Two belt covers on a welding robot's forearm need sealing against dust, splashes and some grease, and the same gasket should serve both sides. That makes 800 a year.

It lies between a milled rim 8 wide on the forearm and a cover edge about 7 wide. The screws pull the cover down until 0.8 mm is left. With the wrist axis at (685, 0), the rim's outline wraps these circles (x, z, radius; minus means hollow): (251, 23, 10), (432, -47, -60), (583, -110, -78), (685, 0, 61), (635, 180, -120), (445, 39, 60), (308, 69, 30), (251, 68, 10). M4 screws pass at (738, -10), (653, 53), (432, 92), (249, 69), (249, 21), (412, 20) and (630, -34), through posts 15 across. Seats milled beside them cut two of the forearm's posts back on their inner side: the left one at (738, -10) to 4.4 from the screw's middle, and the one at (432, 92), left and right, to about 5. Belts run just inside the rim.

Grease and a flat, milled joint point to nitrile rubber sheet. At 1 mm thick it is squeezed by a fifth in the 0.8 mm gap.

I cut it by laser as one closed ring. Strips would need joints, and each joint could leak. The band is 7 mm wide, as the cover's edge is, so no loose rubber hangs inward toward the belt.

Some of the screws stand further in than the band. Around every hole the rubber widens into an eye 13.5 across, just within the full 15 mm posts, so each screw is sealed all round and the eyes also hold the thin ring in place while the cover goes on. Where a post is cut back, the eye overhangs it by up to 2.3 mm, well clear of the belts, and at least 2.2 mm of rubber is still squeezed between the hole and the post's edge. The holes are 4.5 wide. A flat sheet can be turned over, so one shape fits left and right.

The model, in CadQuery:

```python
"""Cover gasket."""

import math
import cadquery as cq

FOREARM = 685
CLEAR = 4.5
GASKET_T = 1
RIM = 7

PRONG = [(251, 23, 10), (432, -47, -60), (583, -110, -78), (FOREARM, 0, 61), (635, 180, -120), (445, 39, 60), (308, 69, 30), (251, 68, 10)]
COVER_SCREWS = [(738, -10), (653, 53), (432, 92), (249, 69), (249, 21), (412, 20), (630, -34)]

plane = cq.Workplane("XZ", origin=(0, GASKET_T / 2, 0))


def contour(circles, inset=0):
    """The wire of lines and arcs that wraps the circles, moved inward by inset."""
    ways = [
        math.atan2(b[1] - a[1], b[0] - a[0]) - math.asin((b[2] - a[2]) / math.dist(a[:2], b[:2]))
        for a, b in zip(circles, circles[1:] + circles[:1])
    ]
    wire = None
    for (u, v, r), come, go in zip(circles, ways[-1:] + ways, ways):
        sweep = (go - come) % math.tau if r > 0 else -((come - go) % math.tau)
        radius = r - inset
        start, middle, end = [
            (u + radius * math.sin(a), v - radius * math.cos(a))
            for a in (come, come + sweep / 2, come + sweep)
        ]
        wire = plane.moveTo(*start) if wire is None else wire.lineTo(*start)
        wire = wire.threePointArc(middle, end)
    return wire.close()


# a gasket keeps only so much of its edge, and an eye round each hole
eyes = plane.pushPoints(COVER_SCREWS).circle(CLEAR / 2 + 4.5).extrude(GASKET_T)
window = contour(PRONG, inset=RIM).extrude(GASKET_T).cut(eyes)
holes = plane.pushPoints(COVER_SCREWS).circle(CLEAR / 2).extrude(GASKET_T)

result = contour(PRONG).extrude(GASKET_T).cut(window).cut(holes)
```
